A vertical stem links the release knob of a syringe pump to the half nut below it. It lifts and lowers the nut by 1.8 mm and turns 110 degrees while the nut cannot turn. The nut has a T-shaped slot: a cavity 6 wide and 2 high under lips 2 thick and 3.2 apart. Heights are from the underside of those lips. A 2.5 mm cross pin that runs on a ramp is at 29.8. A second 2.5 mm pin, turned 30 degrees from it, carries the knob at 55.3, and the knob's 5.05 mm bore ends at 58.1. Between nut and knob the stem runs in a 5.1 mm hole. A spring pulls it up with 42 N, rising to 51 N as the nut is lowered, and the knob needs about 130 N mm. Parts are greased; the yearly need is 300.

A round head in a straight slot can turn while it pulls, so the lower end is simply a headed stem. I turn it from 5 mm stainless 303, which cuts freely and does not rust if a splash runs down the hole. The head keeps the full 5 mm and is 1.9 high, 0.1 less than the cavity, so little travel is lost when the push reverses. The neck above it is 3 mm across and 2.3 long, which clears the lips by 0.1 on each side and 0.3 in height. At 51 N it sees 51 / 7.1 = 7 MPa.

The stem is 60 mm long, so that its top meets the end of the knob's bore. Both pin holes are 2.48 mm for a press fit and are drilled in a jig that sets the 30 degrees between them. The ends have 0.3 mm chamfers for entry.

CAD program (CadQuery, mm):

```python
"""Stem. Its z = 0 is the bottom of the head, 1.9 mm below the underside of the nut's lips."""

import math

import cadquery as cq

SCREW_Z = 21
NUT_Z = (-6.5, 10.5)
LIP_H = 2
PUSHER_Z = 43
PUSHER_H = 31
WELL_DEEP = 10
RAMP_H = 8
RAMP_Z = PUSHER_Z + PUSHER_H - WELL_DEEP - RAMP_H
CREST_Z = 1.5
NUT_DROP = 1.8
STEM_D = 5
STEM_L = 60
STEM_HEAD_H = 1.9
STEM_NECK_D = 3
STEM_NECK_L = 2.3
PIN_HOLE = 2.48
STEM_Z = SCREW_Z + NUT_Z[1] - LIP_H - STEM_HEAD_H
CROSS_PIN_Z = RAMP_Z + CREST_Z + NUT_DROP
KNOB_Z = 78.5
RIBS = 6
KNOB_PIN_Z = 6.3
BEVEL = 0.3


def facing(at, way, x_dir=(0, 0, 1)):
    """A place whose z axis points that way."""
    return cq.Workplane(cq.Plane(origin=at, xDir=x_dir, normal=way))


def pin(d, length, bevel=BEVEL):
    return cq.Workplane("XY").circle(d / 2).extrude(length).edges("%CIRCLE").chamfer(bevel)


def sleeve(outside, bore, length):
    return cq.Workplane("XY").circle(outside / 2).circle(bore / 2).extrude(length)


KNOB_PIN_WAY = (math.cos(math.pi / RIBS), math.sin(math.pi / RIBS), 0)
STEM_PINS = [(CROSS_PIN_Z - STEM_Z, (1, 0, 0)), (KNOB_Z + KNOB_PIN_Z - STEM_Z, KNOB_PIN_WAY)]

stem = pin(STEM_D, STEM_L).cut(
    sleeve(STEM_D + 1, STEM_NECK_D, STEM_NECK_L).translate((0, 0, STEM_HEAD_H))
)
for z, way in STEM_PINS:
    stem = stem.cut(facing((0, 0, z), way).circle(PIN_HOLE / 2).extrude(STEM_D, both=True))

result = stem
```
